Between a small servo's motor and its second gear sits a free-spinning double gear on a fixed 1 mm steel pin, standing on a 3 mm pad; heights are from that pad. It is driven by a nine-tooth pinion (module 0.18, 20 degrees, shift +0.5) at 5.13 mm, and on the opposite side it drives a 44-tooth wheel (module 0.207, 25 degrees, tip radius 4.72 mm) at 5.6 mm, which lies from 0.95 to 2.05 and is lowered into place afterwards. A fixed face stands 4.6 mm from the pin axis on the driven wheel's side, another gear rests on top at 2.4, and a stall puts 0.7 N on the input teeth and 2.6 N on the output teeth; 100,000 a year are needed, greased, for dry and damp air.

The centres fix 48 teeth below and ten above. At a stall the small teeth see about 2.6 / (1.1 x 0.207 x 0.3) = 38 MPa, taking 0.3 as form factor. Damp nylon yields near 45, so it will do, though without much to spare. Moulding both gears in one piece keeps them in line and needs no joint between them.

The wheel is only 0.6 mm thick, which leaves 0.35 mm under the next wheel. Its 8.89 mm diameter clears the fixed face by 0.15. The ten-tooth part continues to 2.4 mm, where its end carries the gear above, and its tooth ends are chamfered for the wheel that comes down over them.

The bore is 1.03 mm in room air, so the mould is cut small and the gear conditioned. Three gates sit in 0.15 mm dimples at 2.3 mm radius, outside the pad, so their stubs can't rub.

The part in FreeCAD (millimetres):

```python
"""First gear."""

from math import atan, cos, pi, radians, sin, sqrt, tan
import FreeCAD as App
import Part
from FreeCAD import Vector

LEAD_IN = 0.3
DECK_TOP = 9.5
PAD_H = 0.2
PIN_Y = -5.6                                # the gear pin, from the driven wheel's axis
TEETH = [(9, 48), (10, 44), (9, 27), (7, 22)]  # pinion and wheel, from the motor on
MOTOR_MODULE = 0.18
MODULES = [MOTOR_MODULE] + [2 * -PIN_Y / sum(pair) for pair in TEETH[1:]]
BACKLASH, TIP_CLEARANCE, CENTRE_TOLERANCE = 0.03, 0.05, 0.03
PRESSURE_ANGLES = [20, 25, 25, 25]
SHIFTS = [0.5, 0.35, 0.4, 0.2]              # of the pinion, in modules; the wheel has the opposite
ADDENDA = [(0.85, 1.2), (0.9, 1.1), (0.9, 1.05), (0.95, 0.9)]  # pinion and wheel, in modules
WHEEL_T = [0.6, 1.1, 1.9, 4]                # face widths
WHEEL_GAP, END_FLOAT = 0.35, 0.15           # between two wheels, and over the hubs of the second and third gears
WHEEL_Z = [DECK_TOP + PAD_H + sum(WHEEL_T[:k]) + k * WHEEL_GAP for k in range(4)]
WHEELS_TOP = WHEEL_Z[3] + WHEEL_T[3]
GEAR_TOP = [WHEEL_Z[2], WHEEL_Z[3] - END_FLOAT, WHEELS_TOP]
GATE_R, GATES, DIMPLE_D, DIMPLE_DEPTH = 2.3, 3, 1, 0.15  # the gates' stubs lie in dimples, clear of the thrust faces
PIN_D = 1
BORE_PLAY = 0.03


def involute(stage, pinion, z):
    """The pinion or the wheel of a stage, with a tooth on +x. The flank ends where the mate's tip leaves it, in a full-round root."""
    m, alpha, own = MODULES[stage], radians(PRESSURE_ANGLES[stage]), 0 if pinion else 1
    shifts, centres, teeth = (SHIFTS[stage], -SHIFTS[stage]), m * sum(TEETH[stage]) / 2, TEETH[stage][own]
    base_r, mate_base_r = (m * TEETH[stage][k] / 2 * cos(alpha) for k in (own, 1 - own))
    tip_r, mate_tip_r = (m * (TEETH[stage][k] / 2 + shifts[k] + ADDENDA[stage][k]) for k in (own, 1 - own))
    half = (pi / 2 + 2 * shifts[own] * tan(alpha) - BACKLASH / m / 2) / teeth + tan(alpha) - alpha
    action = sqrt((centres - CENTRE_TOLERANCE) ** 2 - (base_r + mate_base_r) ** 2)
    first, last = max(action - sqrt(mate_tip_r ** 2 - mate_base_r ** 2), 0) / base_r, sqrt(tip_r ** 2 - base_r ** 2) / base_r
    rolls = [first + (last - first) * (k / 5) ** 0.7 for k in range(6)]
    flank = [(base_r / cos(atan(t)), half - t + atan(t)) for t in rolls]
    step = 2 * pi / teeth
    slope = step / 2 - half + first
    root_r = min(base_r * (1 / cos(slope) - tan(slope) + first), centres - mate_tip_r - TIP_CLEARANCE)

    def at(r, angle):
        return Vector(r * cos(angle), r * sin(angle), z)

    def spline(points):
        curve = Part.BSplineCurve()
        curve.interpolate(points)
        return curve.toShape()

    edges = []
    for middle in (k * step for k in range(teeth)):
        rising, falling = [at(r, middle - a) for r, a in flank], [at(r, middle + a) for r, a in flank[::-1]]
        edges += [
            spline(rising),
            Part.Arc(rising[-1], at(tip_r, middle), falling[0]).toShape(),
            spline(falling),
            Part.Arc(falling[-1], at(root_r, middle + step / 2), at(flank[0][0], middle + step - flank[0][1])).toShape(),
        ]
    return Part.Face(Part.Wire(edges))


def pinion_teeth(stage, z, top):
    """A pinion from z to top, with the ends of its teeth chamfered for the wheel that is lowered over them."""
    tip_r = MODULES[stage] * (TEETH[stage][0] / 2 + SHIFTS[stage] + ADDENDA[stage][0])
    pinion = involute(stage, True, z).extrude(Vector(0, 0, top - z))
    # drawn on +y, so that the seam of the cone falls between two teeth
    profile = Part.makePolygon([
        Vector(0, tip_r - LEAD_IN, top),
        Vector(0, tip_r + LEAD_IN, top - 2 * LEAD_IN),
        Vector(0, tip_r + LEAD_IN, top),
        Vector(0, tip_r - LEAD_IN, top),
    ])
    chamfer = Part.Face(profile).revolve(Vector(0, 0, 0), Vector(0, 0, 1), 360)
    return pinion.cut(chamfer)


stage = 0
shaft_d = PIN_D

height, bore_r = GEAR_TOP[stage] - WHEEL_Z[stage], (shaft_d + BORE_PLAY) / 2
gear = involute(stage, False, 0).extrude(Vector(0, 0, WHEEL_T[stage]))
gear = gear.fuse(pinion_teeth(stage + 1, WHEEL_T[stage], height)).removeSplitter()
for k in range(GATES):
    angle = 2 * pi * k / GATES
    gear = gear.cut(Part.makeCone(DIMPLE_D / 2 + DIMPLE_DEPTH, DIMPLE_D / 2, DIMPLE_DEPTH,
                                  Vector(GATE_R * cos(angle), GATE_R * sin(angle), 0)))
gear = gear.cut(Part.makeCylinder(bore_r, height))
gear = gear.cut(Part.makeCone(bore_r + LEAD_IN * tan(radians(35)), bore_r, LEAD_IN))

result = gear
Part.show(result)
```
